When a crawler's track is slackened for fitting, its idler must be caught before it hits the frame. Please design the stop; one sits on each side of the tensioner, 800 a year.

Distances run rearward from the idler's axis with a new, tight track, and sideways from the track's centre plane. The idler's yoke has its rear face at 212 mm; at axle height this is flat out to about 64 mm sideways and 30 mm high. It has to stop after moving 40 mm back. A cross wall of the frame stands at 354.2 mm, open inside 56 mm. The side plates' inner faces are at 82 mm. A spring of 102 mm diameter works on the centreline between them.

At stall the yoke may land with 47.8 kN, shared by the pair.

The stop fills the line from the yoke's last position, 252 mm back, to the cross wall at 354.2 mm. So a plain bar 102.2 mm long will do, sawn from 25 × 20 mm S355 flat and welded to the side plate, with its rear end butting on the wall. The wall takes the thrust, and the weld mainly holds the bar in place.

Its width is a compromise. Against the side plate, 25 mm brings the bar's inner face to 57 mm: 6 mm clear of the spring, and just outside the wall's opening, so the whole end is backed. The yoke's flat then lands on a strip about 7.5 mm wide. At 23.9 kN a side this gives 23,900 / (7.5 × 20) = 159 MPa of bearing pressure, and 48 MPa on average in the full section. At 20 mm high, the bar stays within the yoke's 30 mm face.

The model, in CadQuery:

```python
"""Idler stop, drawn about its own middle: X rearward, Y sideways, Z up.

In place, that middle is at axle height, 303.1 mm behind the idler's axis and 69.5 mm from the track's centre plane.
Butts on the cross wall. With the grease let out, the yoke lands on it before the idler meets the deck or the first roller"""

import cadquery as cq

PITCH, LINKS, TEETH = 65, 66, 19
CENTRES = (LINKS - TEETH) * PITCH / 2
IDLER_X = -CENTRES / 2
HEAVY_T = 19.05
TOP_X = -820
REAR_X = 511
BEAM = 100
BEAM_XS = (-400, REAR_X - BEAM / 2)
GUIDE_L = BEAM_XS[0] - HEAVY_T / 2 - TOP_X
YOKE_SEAT = 212
ADJUST = (-30, 40)
STOP_BAR, STOP_X = (25, 20), IDLER_X + YOKE_SEAT + ADJUST[1]
STOP_L = TOP_X + GUIDE_L - STOP_X

stop = cq.Workplane("XY").box(STOP_L, *STOP_BAR)

result = stop
```
